Inside a refrigerated laboratory centrifuge, a compressor on rubber feet pumps hot propane gas to a fixed condenser. This part carries the gas between them. Dimensions start at the centre of the floor of the compressor's socket.

- Both sockets open upward, with a 6.1 mm bore 8 mm deep.
- The floor of the condenser's socket lies 86 mm to the right, 66 mm forward and 55 mm up.
- The compressor's top is 45 mm up and the condenser's 50 mm. The housing's roof is 101 mm up.
- The compressor sways when it starts and stops. The line must follow without straining its joints.
- Working pressure is up to 25 bar, and the joints must stay gas-tight for the machine's life.
- 4,000 a year are needed.

The two sockets are only 108 mm apart in plan, but a short, direct pipe would be stiff and pass the compressor's sway into its joints. I therefore send the line the long way round. It rises from the compressor, runs 67 mm left, 66 mm forward and 153 mm right, then drops into the condenser. That is 286 mm of level pipe instead of 152 mm, and the added length bends easily.

It is 6 x 1 mm copper tube, which brazes well and is bent cold. At 25 bar the wall carries about 2.5 x 4 / (2 x 1) = 5 MPa, so pressure leaves ample reserve for the bending.

All four bends are square, with a 14 mm centreline radius. That is over two tube diameters, so the tube does not flatten. The level run lies 90 mm up, which leaves 8 mm to the roof and 37 mm to the condenser. Both ends are straight and upright where they enter their sockets.

CAD program (build123d, mm):

```python
"""Hot gas line. The centre of the compressor's socket floor lies at (45, 258, 145); x runs right, y rearward and z up."""

from build123d import *

CONDENSER = (131, 245)
PIPE_D = 6
PIPE_WALL = 1
PIPE_BEND = 14
SOCKET_Z = 145
HOT_LOOP = [(45, 258), (-22, 258), (-22, 192), (CONDENSER[0], 192)]  # lets the compressor sway on its feet
HOT_GAS = [(*HOT_LOOP[0], SOCKET_Z), *((x, y, 235) for x, y in HOT_LOOP), (*HOT_LOOP[-1], 200)]
CUT = Mode.SUBTRACT


def bent_path(points, radius):
    with BuildLine() as path:
        FilletPolyline(*points, radius=radius)
    return list(path.edges())


path = Wire(bent_path(HOT_GAS, PIPE_BEND))
d = PIPE_D
wall = PIPE_WALL

with BuildPart() as tube:
    with BuildSketch(Plane(path @ 0, z_dir=path % 0)):
        Circle(d / 2)
        if wall:
            Circle(d / 2 - wall, mode=CUT)
    sweep(path=path)

result = tube.part
```
